Mains current of about 2 A has to pass from a fixed lead to a cord end that turns endlessly. Design the fixed contact; a tool has two, one for each pole, so 200,000 a year.

Datum: the top of the plastic post on which the contact sits. A 1.8 mm plastic stud rises from the post's centre, and can be formed over. The turning part is a silver-plated cylinder, 6 mm in diameter, with its axis 9.2 mm above the datum. At least 3.8 mm of its length is usable, centred on the stud. It is pushed in along its axis, nose first; the nose is 4 mm across, with a 1 mm radius.

We want 1 N or more at two places, at every angle. The lead is 1.3 mm over its insulation and is soldered on. The other pole's contact is centred 9.6 mm away along the axis; keep 3 mm of air between them.

Two legs that squeeze the cylinder from both sides balance each other and keep touching if it runs slightly off centre. The part is a fork, stamped and formed from 0.25 mm phosphor bronze, then silver plated.

The legs are 3.6 mm wide and lean in by 8°. At rest they stand 4.8 mm apart: the 4 mm nose enters, and its radius spreads each leg by 0.6 mm. Over a developed length of 8.9 mm this gives 3 x 110,000 x 0.0047 x 0.6 / 8.9³, about 1.3 N a leg. Each leg bends outward at the cylinder's height, so a rounded line touches and not a cut edge.

The 3.6 x 5.8 mm base has a 2 mm hole for the stud. A tag, 2.4 mm wide with a 1.1 mm eye, extends 2.8 mm along the axis. It takes the solder where nothing flexes and leaves 3.2 mm to the other contact.

The part in CadQuery (millimetres):

```python
"""Swivel contact."""

import math
import cadquery as cq

CONTACT_W = 3.6
CONTACT_T = 0.25
CONTACT_R = 0.6
CONTACT_BASE = 5.8
CONTACT_BENDS = [(98, 7.7), (-38, 1.9)]  # each leg leans in until it presses 0.6, and flares: angle, straight length
TAG_L = 2.8
TAG_W = 2.4
EYE_X = -3.4
EYE_D = 1.1
STUD_D = 1.8


def strip_side(bends, thickness, radius, offset):
    """One side of the sheet, offset from its middle: the start, then each bend's middle and end and its straight's end."""
    x, y, way = 0, thickness / 2 + offset, 0
    points = [(x, y)]
    for angle, length in bends:
        r = math.copysign(radius + thickness / 2, angle) - offset
        cx, cy = x - r * math.sin(way), y + r * math.cos(way)
        turn = math.radians(angle)
        for a in (way + turn / 2, way + turn):
            points.append((cx + r * math.sin(a), cy - r * math.cos(a)))
        way += turn
        x, y = points[-1]
        x, y = x + length * math.cos(way), y + length * math.sin(way)
        points.append((x, y))
    return points


def strip(plane, bends, width, thickness, radius):
    """A leg of sheet that starts level at the plane's origin: (angle, straight length) in turn."""
    outer = strip_side(bends, thickness, radius, -thickness / 2)
    inner = strip_side(bends, thickness, radius, thickness / 2)
    leg = cq.Workplane(plane).moveTo(*outer[0])
    for i in range(1, len(outer), 3):
        leg = leg.threePointArc(outer[i], outer[i + 1]).lineTo(*outer[i + 2])
    leg = leg.lineTo(*inner[-1])
    for i in reversed(range(1, len(inner), 3)):
        leg = leg.lineTo(*inner[i + 1]).threePointArc(inner[i], inner[i - 1])
    return leg.close().extrude(width / 2, both=True)


def make_contact():
    """A fork, greased: each leg presses on the turning cylinder with about 1.3 N. The lead is hooked in the tag, which doesn't flex."""
    base = cq.Workplane("XY").rect(CONTACT_W, CONTACT_BASE).extrude(CONTACT_T)
    tag = cq.Workplane("XY").center(-CONTACT_W / 2, 0).rect(2 * TAG_L, TAG_W).extrude(CONTACT_T)
    stud_hole = cq.Workplane("XY").circle(STUD_D / 2 + 0.1).extrude(CONTACT_T)
    eye = cq.Workplane("XY").center(EYE_X, 0).circle(EYE_D / 2).extrude(CONTACT_T)
    plane = cq.Plane.named("YZ", origin=(0, CONTACT_BASE / 2, 0))
    leg = strip(plane, CONTACT_BENDS, CONTACT_W, CONTACT_T, CONTACT_R)
    return base.union(tag).cut(stud_hole).cut(eye).union(leg).union(leg.mirror("XZ"))


result = make_contact()
```
